A ram opens and shuts the hood of a mulching head. Its rear eye is held between two equal plates that stand on the head's shell; design that plate.

All positions are from the ram's rear pin:
- The pin is 16 mm thick and the eye 20 mm wide.
- The shell has an edge 17.5 mm ahead and 95 mm below. From there its top runs level to the front, and its back slopes down at 45° to the rear.
- The ram points forward, and swings between 6° and 20° below level. Its barrel, 42 mm thick, starts 28 mm from the pin and is wider than the gap between the plates.
- The ram pushes with 4 kN and pulls with 2.5 kN, shared by both plates.

The shell is 5 mm steel and shakes with the rotor. Make 240 a year.

The pin stands 95 mm above thin shell, so the plate needs a slim top to clear the ram and a long foot to spread the load. It is laser-cut from 8 mm S355 and welded on.

The foot sits astride the shell's edge: 60 mm along the level top and 55 mm down the slope. Welded on two faces at 45° to each other, it can't rock on the thin sheet.

Round the 16.3 mm hole the plate reaches 18 mm, 10 mm short of the barrel's start. The front edge then stays upright to about 30 mm below the pin, because the barrel's lower corner swings close to it when the ram tilts. Only below that does the plate widen, through a 30 mm radius.

At the neck, 45 mm below the pin, 2 kN gives 2,000 × 45 / (8 × 41² / 6) = 40 N/mm².

The model, in CadQuery:

```python
"""Hood ram anchor.

x is the machine's right, from the plate's own left face; y is forward and z up, both from the machine's origin; the ram's rear pin lies at y = 870, z = 440."""

import math
import cadquery as cq

PIN_PLAY = 0.3  # a pin in a laser-cut lug


def polar(centre, radius, degrees):
    return centre[0] + radius * math.cos(math.radians(degrees)), centre[1] + radius * math.sin(math.radians(degrees))


LUG_T = 8
ROTOR = (960, 170)
HOUSING_R = 175
HOUSING_TOP, HOUSING_HALF = ROTOR[1] + HOUSING_R, HOUSING_R * math.tan(math.pi / 8)
HOUSING_CORNER = (ROTOR[0] - HOUSING_HALF, HOUSING_TOP)
HOOD_ANCHOR = (870, 440)
HOOD_LUG_R = 16

(y, z), r = HOOD_ANCHOR, HOOD_LUG_R + 2
anchor = (
    cq.Workplane("YZ")
    .polyline([
        polar(HOUSING_CORNER, 55, 225),
        HOUSING_CORNER,
        (HOUSING_CORNER[0] + 60, HOUSING_TOP),
        (y + r, z - 45),
        (y + r, z + r),
        (y - r, z + r),
    ])
    .close()
    .extrude(LUG_T)
    .edges("|X")
    .edges(cq.selectors.NearestToPointSelector((LUG_T / 2, y + r, z - 45)))
    .fillet(30)
    .edges("|X and >Z")
    .fillet(r - 2)
    .faces(">X")
    .workplane(origin=(0, y, z))
    .hole(16 + PIN_PLAY)
)

result = anchor
```
